The front half of the housing round a robot's base keeps splashes off the electronics and shows no fasteners. With the base's upright axis as datum and the stand at z = 0, it follows a 245 mm square with R300 sides and R40 corners, between a foot at z = 19 and a lid at z = 156.7, with foam squeezed to 1.35 mm at both; an upstand on the foot lies 3.3 mm inside the outline. At y = 0 it faces the rear half, whose edges start at y = 0.3 and have an inside rebate 1.6 mm wide that ends at y = 5.35, with foam at the bottom, and two M4 tie rods from the rear end at x = ±66, y = -100, z = 108; 100 are needed a year, in flame-retardant material.

Nothing may show in front, so the tie rods must end inside. I mould the half in PC-ABS V0 with a 3 mm wall, 135 mm high, which leaves both foam gaps. It draws toward the open side, and the bulged R300 sides give their own draft. The top and bottom edges run up to 122 mm along the draw with none, and must stay flat for the foam, so slides in the mould form them.

Two bosses, 9 mm across at the tip with 1° of draft, run from the wall to y = -100. Each takes a heat-set M4 insert in a 5 mm seat, 6 mm deep. The boss's own wall is 2.6 mm thick at its root, where the usual limit against sink marks is 60% of the shell's 3 mm, or 1.8 mm, so on a plain inner face each boss may show in front. The shell's inner face therefore has a groove 2 mm wide and 0.9 mm deep round each boss, and a tapered core hole goes on to 12.9 mm, 0.9 mm deeper than a plain face would allow; the thickest spot at the root, which the slant of the wall puts on the side toward x = 0, then falls from 3.9 to 3.3 mm, near the shell's own 3 mm. This leaves 2.1 mm of outer wall at the groove, and 2.2 mm at the middle of the hole's end, or 1.7 mm at its thinnest edge.

Each side edge has a tongue 1.4 mm thick and 4 mm long. It has 0.2 mm of play in the rebate and squeezes the foam to 1.35 mm.

The model, in FreeCAD:

```python
"""Front shell."""

import math
import FreeCAD as App
import Part
from FreeCAD import Vector

BASE_W = 245  # width; the depth is the same
BASE_SIDE_R, BASE_CORNER_R = 300, 40
FOOT_H = 19
SHELL_WALL = 3
LAP_T = 1.4
LAP_L = 4
TIE_X = 66
TIE_Z = 108
TIE_L = 100
TIE_BOSS_D = 9
SINK_GROOVE_D = 14  # level with the boss's tip; the draft leaves a groove 2 wide round its root
SINK_GROOVE_H = 0.9  # thins the root, so that no sink mark shows in front
GASKET_GAP = 1.35
LID_SEAM_Z = 156
INSERT_L = 6
FRONT = Vector(0, -1, 0)


def polar(r, angle):
    return r * math.cos(math.radians(angle)), r * math.sin(math.radians(angle))


def base_arcs(inset=0):
    """The plan as eight arcs (start, middle, end), anticlockwise, drawn in by inset."""
    far, reach = BASE_SIDE_R - BASE_W / 2, BASE_SIDE_R - BASE_CORNER_R
    centre = (math.sqrt(2 * reach ** 2 - far ** 2) - far) / 2
    x, y = polar(BASE_SIDE_R - inset, math.degrees(math.atan2(centre, centre + far)))
    x, diagonal = x - far, centre + (BASE_CORNER_R - inset) / math.sqrt(2)
    quarter = [((x, -y), (BASE_W / 2 - inset, 0), (x, y)), ((x, y), (diagonal, diagonal), (y, x))]
    turns = [(1, 0), (0, 1), (-1, 0), (0, -1)]
    return [[(c * u - s * v, s * u + c * v) for u, v in arc] for c, s in turns for arc in quarter]


def plan(inset, z):
    arcs = [Part.Arc(*[Vector(x, y, z) for x, y in arc]) for arc in base_arcs(inset)]
    return Part.Face(Part.Wire([arc.toShape() for arc in arcs]))


def prism(inset, z0, z1):
    return plan(inset, z0).extrude(Vector(0, 0, z1 - z0))


SHELL_LOW = FOOT_H + GASKET_GAP
SHELL_HIGH = LID_SEAM_Z - GASKET_GAP / 2
LAP_X = BASE_W / 2 - SHELL_WALL
SHELL_H = SHELL_HIGH - SHELL_LOW
TIE_SPOTS = [Vector(-TIE_X, -TIE_L, TIE_Z), Vector(TIE_X, -TIE_L, TIE_Z)]
TIE_BOSS_H = BASE_W / 2 - TIE_L


def cones(spots, d, length, draft=1):
    """Drafted bosses or holes that start with diameter d at the spots and run to the front."""
    end_r = d / 2 + length * math.tan(math.radians(draft))
    return Part.makeCompound([Part.makeCone(d / 2, end_r, length, spot, FRONT) for spot in spots])


def laps(section):
    """A tongue or rebate up both edges of a half shell; section is (from the inner wall, y)."""
    points = [Vector(LAP_X + x, y, SHELL_LOW) for x, y in section]
    lap = Part.Face(Part.makePolygon(points + points[:1])).extrude(Vector(0, 0, SHELL_H))
    return [lap, lap.mirror(Vector(0, 0, 0), Vector(1, 0, 0))]


grooves = cones(TIE_SPOTS, SINK_GROOVE_D, TIE_BOSS_H, -1)  # grooves round the bosses, narrower toward their floor
grooves = grooves.common(prism(SHELL_WALL - SINK_GROOVE_H, SHELL_LOW, SHELL_HIGH))
cavity = prism(SHELL_WALL, SHELL_LOW, SHELL_HIGH).fuse(grooves).removeSplitter()
cavity = cavity.cut(cones(TIE_SPOTS, TIE_BOSS_D, TIE_BOSS_H))

shell = prism(0, SHELL_LOW, SHELL_HIGH).cut(cavity)
rear_half = Part.makeBox(2 * BASE_W, BASE_W, 2 * BASE_W, Vector(-BASE_W, 0, 0))
shell = shell.cut(rear_half)
shell = shell.multiFuse(laps([(0, 0), (LAP_T, 0), (LAP_T - 0.05, LAP_L), (0.05, LAP_L)])).removeSplitter()
shell = shell.cut(cones(TIE_SPOTS, 4.6, 2 * INSERT_L + SINK_GROOVE_H, -1))
for spot in TIE_SPOTS:
    shell = shell.cut(Part.makeCylinder(5 / 2, INSERT_L, spot, FRONT))  # for heat-set inserts

result = shell.removeSplitter()
Part.show(result)
```
